A satellite antenna with a built-in compass stands on a thin mast on top of a drone's canopy. We need the foot that joins mast to canopy.

The seat is a level, moulded flat of 9.2 mm radius in a plastic wall 1.9 mm thick. An M4 screw comes up through its centre and reaches 7.3 mm above the surface. A 2 mm pin, 6.5 mm behind the centre, passes through the wall and keeps the heading; it must sit 4 mm deep in the foot. The mast is a 5 mm carbon rod, to be bonded upright on the centre.

The antenna weighs 45 g, and its middle is 115 mm above the seat. Allow for a careless hand: 10 N sideways at that height. Sixty a year, outdoors.

A knock of 10 N at 115 mm tips the foot with 1.15 N m, and soft plastic has to bear it. So the base is as wide as the flat allows, 18 mm across and 4 mm thick. Above it a cone narrows to a 10 mm neck, since the rod needs no more.

Everything but the pin lies on one axis, which makes this a turned part in 6061-T6, anodised. From below comes an M4 thread 9 mm deep, enough for the screw's 7.3 mm. From above comes a socket of 5.1 mm, 8 mm deep, with room for a film of glue. The height of 22 mm keeps almost 3 mm of solid metal between the two.

The pin's hole is the one feature off centre. It is reamed in a jig to a press fit, and runs out through the cone, so it can be reamed right through.

The part in CadQuery (millimetres):

```python
"""Mast foot."""

import cadquery as cq

M_PITCH = {2: 0.4, 2.5: 0.45, 3: 0.5, 4: 0.7, 5: 0.8, 6: 1}
DOWEL_PRESS = 0.02
MAST_D = 5
MAST_SOCKET = 8
FOOT_H = 22
MAST_PIN_Y = 6.5
MAST_PIN_D = 2


def tapped(body, d, depth):
    """Blind threads, with three pitches of core hole beyond them."""
    return (
        body.copyWorkplane(cq.Workplane("XY"))
        .moveTo(0, 0)
        .circle(d / 2)
        .extrude(depth, combine="cut")
        .moveTo(0, 0)
        .circle((d - M_PITCH[d]) / 2)
        .extrude(depth + 3 * M_PITCH[d], combine="cut")
    )


MAST_FOOT = [(0, 0), (9, 0), (9, 4), (5, 8), (5, FOOT_H - 0.5), (5 - 0.5, FOOT_H), (0, FOOT_H)]

foot = (
    cq.Workplane("XZ")
    .polyline(MAST_FOOT)
    .close()
    .revolve(360, (0, 0, 0), (0, 1, 0))
    .faces(">Z")
    .workplane()
    .hole(MAST_D + 0.1, MAST_SOCKET)
)
foot = tapped(foot, 4, 9)
foot = foot.moveTo(0, MAST_PIN_Y).circle((MAST_PIN_D - DOWEL_PRESS) / 2).extrude(8, combine="cut")

result = foot
```
